- The moving part of a relief valve on an oil-filled transformer. It must open at about 25 kPa, lift by 5 mm and close again by itself.
- Measure upward from its lower face. Against that face lies a rubber ring, 14 to 26 mm across and 1 mm thick, which closes on a round lip of 20 mm bore.
- A hood of bare aluminium 6061-T6 surrounds it, with a 38.4 mm bore and a ceiling at 8 that ends the lift.
- In the ceiling is a 14 mm well, up to 16, for a spring of 12 mm outside and 10.2 mm inside. Fitted, the spring is 13 mm long and pushes down with 7.9 N.
- From 16 to 29.6 the hood has a blind 6 mm guide bore.
- Escaping gas needs at least 314 mm² past the part.
- Rain and oil vapour reach it; −25 °C to hot oil.
- One per transformer, 500 yearly.

After years without moving, this part must still slide. It is aluminium 6061-T6 like the hood, but anodised, and is turned as one disc and stem. The stem is turned first and then held in a collet while the disc is faced, so the sealing face is square to the guide.

Brass would itself last, but where it is damp it would corrode the aluminium guide round it. The white oxide could fill the 0.05 mm of play a side and jam the valve shut. With the same alloy on both sides there is no such couple, and the hard anodised skin keeps the stem from galling in the bare guide. All sizes here are those after anodising: a layer of 0.01 mm adds about 0.005 a side, so the stem is turned to 5.89.

The disc is 28 mm across and carries the whole rubber ring. Round it π/4 × (38.4² − 28²) = 542 mm² stay open for gas. Its 3 mm thickness leaves the 5 mm of lift under the ceiling, and it seats the spring.

The stem is 5.9 mm thick, 0.1 less than its guide, and passes freely through the spring. Its top is at 24: 8 mm are guided when the valve is shut and 13 when it is open, and it still stops 0.6 mm short of the bore's end.

The part weighs about 2.4 cm³ × 2.7 = 6.5 g. That adds 0.064 N / 314 mm² = 0.2 kPa to the opening pressure, which is small beside 25.

CAD program (build123d, mm):

```python
"""Relief poppet, of aluminium 6061-T6; its sizes are those after anodising."""

from build123d import *

POPPET_D = 28
POPPET_T = 3
POPPET_STEM = 6
POPPET_H = 24


def outline(points, plane=Plane.XY):
    """A closed outline; a third number rounds that corner."""
    with BuildSketch(plane) as sketch:
        Polygon(*[p[:2] for p in points], align=None)
        for u, v, radius in (p for p in points if len(p) == 3):
            fillet(sketch.vertices().sort_by_distance((u, v, 0))[0], radius)
    return sketch.sketch


def turned(points):
    """A body of revolution about z from its half section (r, z)."""
    with BuildPart() as body:
        revolve(outline(points, Plane.XZ), Axis.Z)
    return body.part


r, guide, top = POPPET_D / 2, POPPET_STEM / 2 - 0.05, POPPET_H

result = turned([(0, 0), (r, 0), (r, POPPET_T - 0.5), (r - 0.5, POPPET_T), (guide, POPPET_T), (guide, top - 0.5), (guide - 0.5, top), (0, top)])
```
